Motor wires leave a robot's elbow housing through its underside and enter a plastic motor cover just below. This part closes the gap round them against dust.

Measured from the upright wall against which the cover stands:

- The housing offers a flat land 54 mm wide and 59 mm long, with a wire opening 30 mm wide from 9 to 45 mm.
- The cover's flat top has a notch, open toward the wall: 37 mm wide there, 30 mm wide at its end, 50 mm long.
- The two faces slope alike, 1.1° down away from the wall, and stand 2 mm apart when the cover is screwed on.
- The cover slides in sideways 2.3 mm low and is then lifted.

One per arm, 300 a year.

The wall already closes one side, so the seal is a U: 52 mm wide and 58 mm long, cut out to the same notch as the cover. Its legs are about 7.5 to 11 mm wide and its closed end 8 mm, and all of it stays on the housing's land.

Closed-cell foam, 3 mm thick, is squeezed to 2 mm. A third of squeeze takes up the unevenness of a cast and a moulded face without bending the cover. With the cover at the wall but not yet lifted, the gap is 4.3 mm. On the way in it is tighter: the ends of the legs pass under the land's far edge, which lies 59 x tan 1.1° = 1.1 mm lower than the land at the wall. That leaves 3.2 mm, so the foam clears by less than 0.2 mm, and a sheet on the thick side rubs. A strip of thin sheet, held over the legs' ends until they are past that edge, keeps them from catching and peeling.

It is laser cut from sheet, which needs no die at 300 a year. Self-adhesive foam stays on the cover, so the two go on and come off together.

The model, in FreeCAD:

```python
"""J3 gasket."""

import FreeCAD as App
import Part
from FreeCAD import Vector

J3_GASKET = (26, 58, 2, 3)  # half width, length, gap and foam round the wires' way into the cover
WIRE_HOLE = (30, 10, 46)  # width, start and end of the housing's opening; these two count from 1 mm behind the wall's face, while the gasket's y starts at the face


def polygon(points, height, r=0):
    corners = [Vector(x, y, 0) for x, y in points]
    outline = Part.makePolygon(corners + corners[:1])
    solid = Part.Face(outline).extrude(Vector(0, 0, height))
    if r:
        upright = [e for e in solid.Edges if e.BoundBox.ZLength > height / 2]
        solid = solid.makeFillet(r, upright)
    return solid


def j3_notch(height):
    """The way for the wires from the elbow housing."""
    half, high = WIRE_HOLE[0] / 2, WIRE_HOLE[2] + 4
    return polygon([(-half - 4, -8), (half + 4, -8), (half, high), (-half, high)], height, 5)


half, length, _, foam = J3_GASKET
gasket = Part.makeBox(2 * half, length, foam, Vector(-half, 0, 0))
gasket = gasket.cut(j3_notch(foam))

result = gasket
Part.show(result)
```
